Bare metal slips on tools, so the middle link of each finger on a robot hand wears a soft grip that can be pulled off to reach the link's screws. The link is 16 mm wide and 13 thick, with 2 mm corner radii; within 10 mm of its near joint's axis it is only 8.8 mm wide. Distances run from its near joint's axis, and sideways from its mid-plane. The cheeks of the link before it, 13 mm across and from 6 mm sideways outward, sweep a radius of 8.5 mm as the joint turns ±90°; at 90° their edges lie 6.5 mm along, beyond that radius too. Within 6 mm of the axis, cords cross each broad face in a strip from 1.3 mm on one side of the mid-plane to 3 on the other, reversed on the opposite face. Rope anchors and a sensor lead pass more than 4.5 mm sideways, up to 4 mm along. The next joint's fork opens at 18 mm. Fingers are 27 mm apart. It meets oil on tools; 1,000 a year.

A closed band that stretches on needs no glue and comes off for service. It is moulded in NBR, which stands oil. Its inside is 15.6 × 12.6 mm, 0.2 mm a side smaller than the link, and that stretch holds it. Outside it is 18.4 × 16 mm with 4.5 mm corners.

The narrow sides cannot reach the joint, because the cheeks of the link before swing there; they are cut back to a radius of 8.9 mm, 0.4 clear, and toward the broad faces straight across at 7 mm along, 0.5 clear of the turned cheeks. On the broad faces a tongue 11.4 mm wide runs on between the cheeks to 1 mm from the axis, so that the grip covers the hub as well.

A slit in each tongue, 4.3 mm wide, lets the cords through up to 6.2 mm from the axis, and the tongue's corners are cut away up to 4 mm from it for the anchors and the lead. The far end stops at 16.5 mm, short of the fork's mouth, with its outer edge rounded by 0.5 mm.

The model, in CadQuery:

```python
"""Middle sleeve."""

import cadquery as cq

END_PLAY = 0.05
MIDDLE = 27
LINK_W = 16
LINK_T = 13
LINK_EDGE = 2
DISC_Z0 = 3
DISC_Z1 = 4.4
BUSH_Z = DISC_Z1 + END_PLAY  # from here outward the tongues' corners are cut away
FLANK_X = 7
SLEEVE_W, SLEEVE_T, SLEEVE_EDGE, SLEEVE_LIP, SWEEP_R, TONGUE_W = 18.4, 16, 4.5, 0.5, 8.9, 11.4
SLIT_END, SLIT_Z, TONGUE_CORNER = 6.2, 1.3, 4  # the cords' and the lead's way past the middle sleeve's tongues
STRETCH = 0.2  # a side; sleeves and caps are stretched on, and come off to open a link
MIDDLE_SLEEVE = (1, MIDDLE - 10.5)


def span(plane, x0, x1, y0, y1):
    return plane.moveTo(x0, y0).rect(x1 - x0, y1 - y0, centered=False)


def fork_sweep():
    """The room that a fork's cheeks sweep beside the next link."""
    room = cq.Workplane("XY")
    for side in (1, -1):
        plane = cq.Workplane("XY", origin=(0, 0, side * TONGUE_W / 2))
        depth = side * LINK_W / 2
        room = room.union(plane.circle(SWEEP_R).extrude(depth))
        room = room.union(span(plane, -LINK_T, FLANK_X, -LINK_T, LINK_T).extrude(depth))
    return room


def link_section(x0, x1):
    return (
        cq.Workplane("YZ", origin=(x0, 0, 0))
        .rect(LINK_T - 2 * STRETCH, LINK_W - 2 * STRETCH)
        .extrude(x1 - x0)
        .edges("|X")
        .fillet(LINK_EDGE - STRETCH)
    )


def sleeve_room():
    plane = cq.Workplane("YZ")
    return (
        fork_sweep()
        .union(span(plane, 0, LINK_T, -SLIT_Z, DISC_Z0).extrude(SLIT_END))
        .union(span(plane, -LINK_T, 0, -DISC_Z0, SLIT_Z).extrude(SLIT_END))
        # the tongues' corners pass the ropes' anchors and the sensor's lead
        .union(span(plane, -LINK_T, LINK_T, BUSH_Z, LINK_W).extrude(TONGUE_CORNER))
        .union(span(plane, -LINK_T, LINK_T, -LINK_W, -BUSH_Z).extrude(TONGUE_CORNER))
    )


def sleeve_body(x0, x1):
    return (
        cq.Workplane("YZ", origin=(x0, 0, 0))
        .rect(SLEEVE_T, SLEEVE_W)
        .extrude(x1 - x0)
        .edges("|X")
        .fillet(SLEEVE_EDGE)
        .faces(">X")
        .edges()
        .fillet(SLEEVE_LIP)
    )


def sleeve(x0, x1):
    return sleeve_body(x0, x1).cut(link_section(x0, x1)).cut(sleeve_room())


result = sleeve(*MIDDLE_SLEEVE)
```
